The upper half of the head is yours. The head is a disc 86 mm high, leaning in from Ø350 at the floor toward Ø324, with its top edge rounded 32 mm.

Heights are from the underside, positions from its centre. At the back you meet the lower half at 76 mm; round the front, a window whose upper edge dips to 56 mm. Seen from the side, that edge climbs through 59 mm at 125 mm ahead of the centre and 65 mm at 78 mm ahead to 76 mm at 62 mm ahead, and the window ends 42 mm ahead. Behind it a wall of the lower half runs on inside your rim, and ends 34 mm ahead. Four M4 screws come from below at height 50, radius 138, ±65° and ±140° from the front.

A Ø226 hatch, 6 mm thick at its rim and 3 mm where the finger lifts it at the back, lies flush in the top. It is lifted by one finger, without tools, to reach the neck's bolts. It is held by three pairs of Ø6 × 3 magnets, one of each pair in the hatch and one in your part, on radius 106, at 0° and ±120°, and has a lug 4 mm deep at 60°, between radii 101 and 107 and 16° long. A Ø16 dummy eye sits 144 mm ahead, with its base at 82 mm. Four a year, white.

A shell this size in such numbers is best sintered from PA12, with 3 mm walls, then filled and painted.

The hatch lies on a ledge at 80 mm, which makes it flush. The ledge is open to Ø202 for the neck's bolts, and has Ø6.3 holes for the magnets. A notch takes the lug, so the hatch fits one way only.

For the finger I sink a pocket at the back, 24 × 28 mm and 16 mm deep. It reaches 9 mm under the hatch's rim, and its own 2 mm walls close it off from the head's inside.

Four Ø11 posts run down to height 50, with Ø5 holes for threaded inserts. From the window's ends round the back, a 2 mm lip drops 3 mm inside the lower half's rim. With 0.7 mm of play on each side it only guides the two together; the screws line them up. The eye gets a seat of Ø16.6, closed toward the head's inside. At its front the head's rounding falls up to 1.2 mm below the eye's base; that gap is filled with glue.

CAD program (build123d, mm):

```python
"""Head cover."""

import functools
import math
from build123d import *

UP = (Align.CENTER, Align.CENTER, Align.MIN)
DOWN = (Align.CENTER, Align.CENTER, Align.MAX)
CUT = Mode.SUBTRACT
FAR = 500  # reach of cutting bodies
WALL = 3
SEAM = 0.5
GAP = 0.3  # play of printed pieces, on each side
INSERT_HOLE, INSERT_LONG, BOSS = 5, 8, 11  # M4 heat-set inserts and their bosses
LAP, LAP_T = 5, 2
HEAD_R, HEAD_TOP_R, HEAD_H, HEAD_EDGE, HEAD_HEEL = 175, 162, 86, 32, 4
BAND_TIP = (-42, 76)
BAND_HIGH = [(-200, 54), (-125, 59), (-78, 65), (-62, BAND_TIP[1]), BAND_TIP]
BACKING_END = -34
HEAD_SCREWS = (-140, -65, 65, 140)
HEAD_SCREW_R = 138
HEAD_JOINT_Z = 50
HEAD_LIP = 305
HATCH, HATCH_LEDGE, MAGNET, MAGNET_T, MAGNET_R = 226, 9, 6, 3, 106
SCOOP, SCOOP_Y, SCOOP_DEEP, SCOOP_ROUND = (24, 28), 118, 16, 6  # a finger's way under the hatch's rim
HATCH_LUG, HATCH_LUG_H, HATCH_LUG_ANGLE, HATCH_LUG_ARC = 6, 4, 60, 16  # the hatch lies flush one way only
EYE, EYE_Y, EYE_Z = 16, -144, (82, 89)


def profile(*points, plane=Plane.XZ):
    """A closed outline; a third number is the radius of an arc that ends at that point (negative: it turns left)."""
    with BuildSketch(plane) as outline:
        with BuildLine():
            for a, b in zip(points, points[1:] + points[:1]):
                RadiusArc(a[:2], b[:2], b[2]) if len(b) > 2 else Line(a[:2], b[:2])
        make_face()
    return outline.sketch


def facing(at, z, x=None):
    return Location(Plane(at, x_dir=x, z_dir=z))


def around(radius, angles, z=0):
    """Places on a circle, by degrees from the front."""
    return [(radius * math.sin(math.radians(a)), -radius * math.cos(math.radians(a)), z) for a in angles]


def posts(places, d, high):
    with Locations(*places):
        Cylinder(d / 2, abs(high), align=UP if high > 0 else DOWN)


def bores(places, d, deep):
    """Holes up (+) or down (-) from each place."""
    with Locations(*places):
        Cylinder(d / 2, abs(deep), align=UP if deep > 0 else DOWN, mode=CUT)


def cross_holes(places, d, along, long=FAR):
    with Locations(*[facing(p, along) for p in places]):
        Cylinder(d / 2, long, mode=CUT)


Z = Vector(0, 0, 1)


@functools.cache
def head_body(inset):
    with BuildPart() as body:
        with BuildSketch(Plane.XZ.rotated((0, 0, 90))) as section:
            Polygon((0, inset), (HEAD_R - inset, inset), (HEAD_TOP_R - inset, HEAD_H - inset), (0, HEAD_H - inset), align=None)
            rim = section.vertices().sort_by(Axis.X)
            fillet(rim[-2], HEAD_EDGE - inset)
            fillet(section.vertices().sort_by(Axis.X)[-1], HEAD_HEEL - inset / 2)
        revolve(axis=Axis.Z)
    return body.part


def across(points, lift=0):
    """What a side view's outline cuts out, from ear to ear."""
    with BuildPart() as slab:
        extrude(profile(*[(y, z + lift) for y, z in points], plane=Plane.YZ), amount=FAR, both=True)
    return slab.part


def under(edge, lift):
    return across([*edge, (200, BAND_TIP[1]), (200, -FAR), (-200, -FAR)], lift)


LEDGE_Z = HEAD_H - 2 * WALL  # where the hatch lies
MAGNET_PLACES = around(MAGNET_R, (-120, 0, 120), LEDGE_Z)


def hatch_lug(play=0):
    """The lug under the hatch's rim, or with play its notch in the ledge."""
    inner, arc, low = HATCH / 2 - HATCH_LEDGE - WALL, HATCH_LUG_ARC + 2 * math.degrees(2 * play / HATCH), LEDGE_Z - (LAP + 1 if play else HATCH_LUG_H)
    with BuildPart() as lug:
        section = profile((inner - play, low), (inner + HATCH_LUG + play - 1, low), (inner + HATCH_LUG + play, low + 1), (inner + HATCH_LUG + play, LEDGE_Z), (inner - play, LEDGE_Z),
                          plane=Plane.XZ.rotated((0, 0, HATCH_LUG_ANGLE - 90 - arc / 2)))
        revolve(section, Axis.Z, arc)
    return lug.part


def scoop(grown, top):
    """The finger's pocket behind the hatch, up to that height."""
    floor = HEAD_H - SCOOP_DEEP - grown
    with BuildPart() as pocket:
        with BuildSketch(Plane.XY.offset(floor)), Locations((0, SCOOP_Y)):
            RectangleRounded(SCOOP[0] + 2 * grown, SCOOP[1] + 2 * grown, SCOOP_ROUND + grown)
        extrude(amount=top - floor)
    return pocket.part


with BuildPart() as inner:  # screw posts, the eye's seat, the pocket's walls, and a lip inside the lower half's rim, from the window's ends round the back
    posts([(0, 0, BAND_TIP[1] - WALL)], HEAD_LIP, HEAD_H)
    bores([(0, 0, BAND_TIP[1] - WALL)], HEAD_LIP - 2 * LAP_T, HEAD_H)
    split(bisect_by=Plane.XZ.offset(-BACKING_END - SEAM), keep=Keep.BOTTOM)
    posts(around(HEAD_SCREW_R, HEAD_SCREWS, HEAD_JOINT_Z), BOSS, HEAD_H)
    posts([(0, EYE_Y, EYE_Z[0] - LAP_T)], EYE + WALL, HEAD_H)
    add(scoop(LAP_T, HEAD_H))
    add(head_body(1), mode=Mode.INTERSECT)
with BuildPart() as cover:
    add(head_body(0) - head_body(WALL))
    add(under(BAND_HIGH, GAP), mode=CUT)
    add(inner.part)
    posts([(0, 0, HEAD_H - 1)], HATCH + 2 * WALL, LEDGE_Z - LAP - HEAD_H + 1)
    bores([(0, 0, LEDGE_Z)], HATCH + 2 * GAP, FAR)
    cross_holes([(0, 0, HEAD_H)], HATCH - 2 * HATCH_LEDGE - 2 * WALL, Z, 30)
    bores(MAGNET_PLACES, MAGNET + GAP, -MAGNET_T)
    add([scoop(0, HEAD_H + 1), hatch_lug(GAP)], mode=CUT)
    bores(around(HEAD_SCREW_R, HEAD_SCREWS, HEAD_JOINT_Z), INSERT_HOLE, INSERT_LONG + 3)
    bores([(0, EYE_Y, EYE_Z[0])], EYE + 2 * GAP, FAR)

result = cover.part
```
